Closes the greased gear pocket in an aluminium arm of a robot's wrist. Datum: the tilt axis on the pocket's rim face; x runs back, z up.
- Rim outline: a belt round circles of radius 86 at the datum, 66 at x 45, z ±20, and 40 at x 155.
- Pocket opening: a belt round radius 68 at the datum, 61 at x 77.5 and 29 at x 155.
- Gear screws come within 1 of the rim face.
- A rubber gasket, 1.5 thick, must be squeezed to 1.2 all round.
- Grease must go in and come out with the cover on; bought M10x1 plugs, 8 long, are in stock.
- Splashes and adhesive drips. One per robot, 1,000 a year.

The cover follows the rim's outline, so it is a flat plate: 6061, laser-cut, the same metal family as the arm and light at the wrist.

Thickness serves two needs. The gasket is pressed only at the screws, so the plate must be stiff between them. And the plugs need thread without welded bosses. At 6 mm the plate gives six turns of M10x1. An 8 mm plug then ends 0.8 past the squeezed gasket, short of the gear screws.

Nine M5 screws follow the land between pocket and rim, 70 to 86 apart, and 56 round the small end. The land is narrow at the small end, where M5 still leaves metal on both sides.

The ninth screw, at x 189.5, z 0, keeps the squeeze even at that end. With eight, the land would run 121 from one last screw round to the other and reach 40 beyond their line; at about 1 MPa the rubber there pushes with 1.3 kN and would lift the plate's tip by some 0.1, a third of the squeeze. The ninth halves that run and leaves the land only 10 beyond the line between neighbouring screws, much as round the large end. Its 5.5 hole lies in the middle of the 11 wide land. The gasket's designer is asked for the same hole, and the arm's designer for an M5 thread there, 12 deep.

The two plug holes lie at x −42, z 22 and at x 150, z −16. With z upright one is high and one low, so grease pushed in at one end drives the old grease out at the other.

The part in CadQuery (millimetres):

```python
"""Near cover, drawn flat: x is the brief's x, y is its z, and z points outward from the gasket's side at 0."""

import math
import cadquery as cq

CLEARANCE = {3: 3.4, 4: 4.5, 5: 5.5, 6: 6.6, 8: 9, 10: 11, 12: 13.5, 16: 17.5}
PLUG_THREAD = 10
TWIST_CROSS = 155
COVER_THICK = 6
NEAR_ARM = [(0, 0, 86), (45, -20, 66), (TWIST_CROSS, 0, 40), (45, 20, 66)]
NEAR_COVER_SCREWS = [(x, s * z) for s in (1, -1) for x, z in ((-68, 38), (0, 78), (70, 71), (150, 39.5))] + [(189.5, 0)]  # the last one holds down the small end's tip
COVER_PLUGS = [(-42, 22), (150, -16)]


def polar(radius, angle, about=(0, 0)):
    return about[0] + radius * math.cos(math.radians(angle)), about[1] + radius * math.sin(math.radians(angle))


def tangents(circles):
    """For each circle of an outline: where the belt meets it, the middle of its arc, and where the belt leaves it."""
    normals = []
    for (u0, v0, r0), (u1, v1, r1) in zip(circles, circles[1:] + circles[:1]):
        normals.append(math.degrees(math.atan2(v1 - v0, u1 - u0) - math.acos((r0 - r1) / math.hypot(u1 - u0, v1 - v0))))
    arcs = []
    for k, (u, v, r) in enumerate(circles):
        sweep = (normals[k] - normals[k - 1]) % 360
        arcs.append([polar(r, normals[k - 1] + sweep * share, (u, v)) for share in (0, 0.5, 1)])
    return arcs


arcs = tangents(NEAR_ARM)
belt = cq.Workplane("XY").moveTo(*arcs[-1][2])
for start, middle, end in arcs:
    belt = belt.lineTo(*start).threePointArc(middle, end)

cover = belt.close().extrude(COVER_THICK)
cover = (
    cover.faces(">Z").workplane(origin=(0, 0, COVER_THICK))
    .pushPoints(NEAR_COVER_SCREWS)
    .hole(CLEARANCE[5])
)
cover = (
    cover.faces(">Z").workplane(origin=(0, 0, COVER_THICK))
    .pushPoints(COVER_PLUGS)
    .hole(PLUG_THREAD)
)

result = cover
```
